- Holds the front bearing of a pinion shaft, and lets the play between pinion and gear be set with the gear case shut.
- Datum: rear face of that bearing, 12 x 24 x 6 mm.
- Housing bore: 28 mm, its middle 0.2 mm to the side of the shaft's, square to the line between the gear axes; from a shim 12 mm behind the datum to the case's joint face, 6 mm ahead of it.
- The shaft is 15 mm thick behind the bearing.
- Two M5 set screws reach in from the housing's side, square to the shaft and parallel to the line between the gear axes. They lie 12 mm either side of the bore's middle and 6 mm behind the datum.
- Gear axes 50 mm apart; about 0.05 mm of correction is wanted.
- Bearing load: 1,320 N at peak. Oil bath.
- 1,500 pieces yearly.

Turning an off-centre bush moves the bearing sideways without any slide or shim. The bearing seat lies 0.2 mm off the middle; rocking the bush by 20° shifts the shaft by 0.2 × sin 20° = 0.07 mm, which covers the correction.

It is turned from C45 and ground outside to 27.98 mm, so that it turns in its bore with little play. The offset seat is cut on the mill, 24.02 mm wide, and the bearing slides in and is held by compound. A 20 mm bore clears the shaft.

A notch 6 mm wide is milled down to the bush's middle plane. Its floor gives each set screw a flat land, one on either side of the shaft. One screw in and the other out rocks the bush; both tight lock it. At 17.7 mm long, it stays 0.3 mm below the joint face and can't hold the joint open.

The model, in FreeCAD:

```python
"""Neck bush."""

import FreeCAD as App
import Part
from FreeCAD import Vector

STOCK = 3  # on cast faces that are machined
LEAD = 0.5  # lead-in chamfer of seats and shafts
NIP = 0.3  # the bush's front end stays this far below the joint face
THROW = 0.2  # of the eccentric bushes; they are drawn in the middle of their range
PUSH = 0.02  # play of keyed and pinned hubs, of the eccentric bushes, and of outer rings that slide home and are held by retaining compound
CENTRE = (0, 0)

NECK_BEARINGS = (23, 116)
NECK_BUSH_D = 28
NECK_BUSH_FLOOR = NECK_BEARINGS[1] - 12
HEAD_REAR = 122


def turned(profile, spot=CENTRE):
    """Revolves (radius, level) about an axis through a spot."""
    u, v = spot
    points = [Vector(u, v + radius, level) for radius, level in profile]
    face = Part.Face(Part.makePolygon(points + points[:1]))
    return face.revolve(Vector(u, v, 0), Vector(0, 0, 1), 360)


NECK_BUSH_ENDS = (NECK_BUSH_FLOOR - NECK_BEARINGS[1], HEAD_REAR - NIP - NECK_BEARINGS[1])
start, end = NECK_BUSH_ENDS

inner, outer = 20 / 2, (NECK_BUSH_D - PUSH) / 2
piece = turned((
    (inner + LEAD, start), (outer - LEAD, start),
    (outer, start + LEAD), (outer, end - LEAD),
    (outer - LEAD, end), (inner + LEAD, end),
    (inner, end - LEAD), (inner, start + LEAD),
))

r = (24 + PUSH) / 2
seat = turned(((0, 0), (r, 0), (r, end - LEAD), (r + LEAD, end), (0, end)), (THROW, 0))

slot_d = 6
slot_level = NECK_BUSH_FLOOR + 6 - NECK_BEARINGS[1]
slot = Part.makeBox(
    NECK_BUSH_D + 8, NECK_BUSH_D / 2 + STOCK, slot_d,
    Vector(-NECK_BUSH_D / 2 - 4, -NECK_BUSH_D / 2 - STOCK, slot_level - slot_d / 2),
)

result = piece.cut(seat).cut(slot).removeSplitter()
Part.show(result)
```
